- A gantry's runway beam is bolted down on top of its corner posts. This part sits on the post's end and makes that joint.
- Post: tube 180 x 200 mm outside, 4 mm wall, welded to the underside, centred. The runway runs along the 200 side (y).
- Runway: its seat has six tapped M16 holes at x = -60, 0 and 60, y = ±125 mm from the post's axis. The seat is 180 mm wide.
- Bolts go in from below. Their heads are 24 mm across flats and need a spanner beside the post.
- Load: a moment of 3.4 kNm about x when the bridge brakes hard, besides some 3.5 kN of weight.
- 120 needed a year.

What sizes this plate is the pull on the bolts outside the post. The moment of 3.4 kNm over rows 250 mm apart gives 13.6 kN on three bolts. They sit 25 mm beyond the tube's face, so the plate bends with 340 Nm. At 180 mm wide and 12 mm thick that makes 340,000 / 4,320 = 79 MPa, comfortable for S235.

The plate is 180 mm wide, flush with post and seat, and 300 mm long, which leaves 25 mm beyond each bolt's centre. The holes are 17.5 mm, so the runway can be shifted a little before tightening. A bolt head's corner stays 11 mm from the post, outside the weld.

A 130 x 150 mm window in the middle takes out 1.8 kg. It ends 25 mm inside the line where the plate bends.

Everything is a plain through cut, so the laser finishes the part.

The model, in CadQuery:

```python
"""Post cap."""

import cadquery as cq

CLEAR = {16: 17.5}
TUBE_W = 180
WINDOW = (130, 150)
JOINT_T = 12
SEAT_D, SEAT_PITCH, SEAT_ROW = 300, 60, 125

window = cq.Workplane("XY").rect(*WINDOW).extrude(JOINT_T).edges("|Z").fillet(20)

# A rectangular plate on z = 0 with round corners, holes and a window.
result = (
    cq.Workplane("XY")
    .rect(TUBE_W, SEAT_D)
    .extrude(JOINT_T)
    .edges("|Z")
    .fillet(6)
    .cut(window)
    .copyWorkplane(cq.Workplane("XY", origin=(0, 0, JOINT_T)))
    .rarray(SEAT_PITCH, 2 * SEAT_ROW, 3, 2)
    .hole(CLEAR[16])
)
```
